- Folding foot that tilts a countertop grill forward by at least 5°, so that fat drains.
- Datum: the foot's pivot axis, with the grill level; the counter is 8 mm below it.
- The grill tips about the edge of its front pads, 188.5 mm ahead of the axis at counter height.
- Bearings: saddles for 6 mm stubs at 128.5 to 131 mm each side of centre; catches hook under the stubs as far as 135.5 mm.
- Out: it points backward, 44° below the grill's base plane. Ribs in the base bear on its back up to about 18 mm from the axis.
- Folded: 142° away, under a floor 11 mm above the axis.
- A sprung nib, 6 mm wide on the centreline, reaches to 8.7 mm from the axis and should hold the foot at both ends.
- Load: 90 N upward at the tip.
- 300,000 a year.

The tilt sets the length. At 6.5° the axis stands 188.5 sin 6.5° + 8 cos 6.5° = 29.3 mm above the counter, and the foot then slopes 37.5°. With a 2.2 mm tip radius, its tip centre lies (29.3 − 2.2)/sin 37.5° = 44.5 mm from the axis.

I make it one full-width panel, so both sides swing together: 256 mm wide, moulded in glass-filled PBT, with a 2.2 mm skin and ribs open to one side. About 71 N acts square to the panel, about 27 mm beyond the last contact with the base's ribs. The skin alone, with a section modulus of 206 mm³, sees 9 MPa.

The stubs are moulded on, and the mould parts through their axis. A central cam of 10 mm radius overlaps the nib by 1.3 mm; one end of it stands beside the nib when the foot is out, the other when it is folded. The gate is on a small tab at the hidden inner edge.

The part in FreeCAD (millimetres):

```python
"""Rear foot, drawn lying flat: the origin is on its pivot axis at mid-width, x runs to its tip, and z toward its back."""

import FreeCAD as App
import Part
from FreeCAD import Vector
from math import cos, radians, sin, tan

WALL = 2.2  # skin
SLOPE = 6.5  # of the base, with the foot out
BASE_H = 40
PAD = (19, 10, 2)
PAD_AT = (186, 133.8)
FOOT_AT, FOOT_OUT, FOOT_SWING = (7, -32), 44, 142
FOOT_Y, FOOT_BACK, FOOT_TIP_R, STUB_D, STUB_END = 128, 7, 2.2, 6, 135.5
TOE_X = PAD_AT[0] + PAD[0] / 2  # the edge of the pads on which the tilted grill stands
TOE_DROP = (TOE_X - FOOT_AT[0]) * sin(radians(SLOPE)) + (FOOT_AT[1] + BASE_H) * cos(radians(SLOPE))
FOOT_L = (TOE_DROP - FOOT_TIP_R) / sin(radians(FOOT_OUT - SLOPE))
FOOT_SIDE = [(-6.8, 0), (-6.5, FOOT_BACK, 5), (19, FOOT_BACK, 20), (FOOT_L, FOOT_TIP_R), (FOOT_L, -FOOT_TIP_R), (4, -9.6, 5), (-6.5, -5, 3)]
FOOT_BAYS = 7
FOOT_BAY = (2 * FOOT_Y - 2 * WALL + 1.4) / FOOT_BAYS  # from rib to rib
GATE_Y = FOOT_BAY / 2
GATE_W = 4
GATE_T = 2
CAM_R, CAM_T, CAM_CLEAR, CAM_FLANK = 10, 3.4, 14.5, 11  # the last two in degrees
DETENT_NIB = 1.3


def outline(corners):
    """A closed wire through corners (x, y), or (x, y, radius)."""
    points = [Vector(c[0], c[1], 0) for c in corners]
    bends = []
    for i, corner in enumerate(corners):
        point = points[i]
        radius = corner[2] if len(corner) == 3 else 0
        if not radius:
            bends.append([point])
            continue
        back = (points[i - 1] - point).normalize()
        ahead = (points[(i + 1) % len(points)] - point).normalize()
        half = back.getAngle(ahead) / 2
        reach = radius / tan(half)
        middle = (back + ahead).normalize() * (radius / sin(half) - radius)
        bends.append([point + back * reach, point + middle, point + ahead * reach])
    edges = []
    for bend, following in zip(bends, bends[1:] + bends[:1]):
        if len(bend) == 3:
            edges.append(Part.Arc(*bend).toShape())
        edges.append(Part.LineSegment(bend[-1], following[0]).toShape())
    return Part.Wire(edges)


def across(corners):
    """A side profile (x, z), extruded across the grill."""
    wire = outline(corners)
    wire.rotate(Vector(0, 0, 0), Vector(1, 0, 0), 90)
    wire.translate(Vector(0, 200, 0))
    return Part.Face(wire).extrude(Vector(0, -400, 0))


def block(x0, x1, y0, y1, z0, z1, draft=0, r=0):
    """A block that has its sizes at z0 and narrows toward z1."""
    sections = []
    for z in (z0, z1):
        inset = abs(z - z0) * tan(radians(draft))
        radius = r - inset if r else 0
        wire = outline([
            (x0 + inset, y0 + inset, radius),
            (x1 - inset, y0 + inset, radius),
            (x1 - inset, y1 - inset, radius),
            (x0 + inset, y1 - inset, radius),
        ])
        wire.translate(Vector(0, 0, z))
        sections.append(wire)
    return Part.makeLoft(sections, True, True)


def foot_pockets():
    """The foot is a ribbed panel, hollow from below"""
    room = across([(-4.8, -12), (-4.3, FOOT_BACK - WALL, 3), (18.7, FOOT_BACK - WALL, 20), (FOOT_L - 2, 0.3), (FOOT_L - 1.5, -12)])
    ribs_y = [(k - FOOT_BAYS / 2) * FOOT_BAY for k in range(FOOT_BAYS)]
    return [room.common(block(-20, 60, y + 0.55, y + FOOT_BAY - 0.55, -12, 8, 0.7)) for y in ribs_y]


def foot_cam():
    """Its ends stand beside the detent's nib when the foot is out and when it is folded"""
    def polar(r, angle):
        return Vector(r * cos(radians(angle)), CAM_T, r * sin(radians(angle)))
    first, last, low = 90 + FOOT_OUT + CAM_CLEAR, 90 + FOOT_OUT + FOOT_SWING - CAM_CLEAR, CAM_R - DETENT_NIB - 0.2
    arc = Part.Arc(polar(CAM_R, first), Vector(-CAM_R, CAM_T, 0), polar(CAM_R, last)).toShape()
    flanks = Part.makePolygon([
        polar(CAM_R, last),
        polar(low, last + CAM_FLANK),
        Vector(3, CAM_T, FOOT_BACK - 1),
        polar(low, first - CAM_FLANK),
        polar(CAM_R, first),
    ])
    cam = Part.Face(Part.Wire([arc, *flanks.Edges])).extrude(Vector(0, -2 * CAM_T, 0))
    drafted = block(-5.3, 20, -CAM_T / 2, CAM_T / 2, 0, FOOT_BACK - WALL, -1)
    for z in (12, -12):
        drafted = drafted.fuse(block(-20, 20, -CAM_T / 2, CAM_T / 2, 0, z, 1))
    return cam.common(drafted.removeSplitter())


def make_rear_foot():
    tip = Part.makeCylinder(FOOT_TIP_R, 400, Vector(FOOT_L, -200, 0), Vector(0, 1, 0))
    plan = (-20, FOOT_L + FOOT_TIP_R + 0.3, -FOOT_Y, FOOT_Y)
    foot = across(FOOT_SIDE).fuse(tip).removeSplitter()
    foot = foot.common(block(*plan, 0, 12, 7, 5).fuse(block(*plan, 0, -12, 1, 5)))
    foot = foot.fuse(Part.makeCylinder(STUB_D / 2, 2 * STUB_END, Vector(0, -STUB_END, 0), Vector(0, 1, 0)))
    for pocket in foot_pockets():
        foot = foot.cut(pocket)
    gate = Part.makeBox(CAM_R / 2, GATE_W, GATE_T, Vector(-CAM_R, GATE_Y - GATE_W / 2, -GATE_T / 2))
    return foot.fuse(foot_cam()).fuse(gate).removeSplitter()


result = make_rear_foot()
Part.show(result)
```
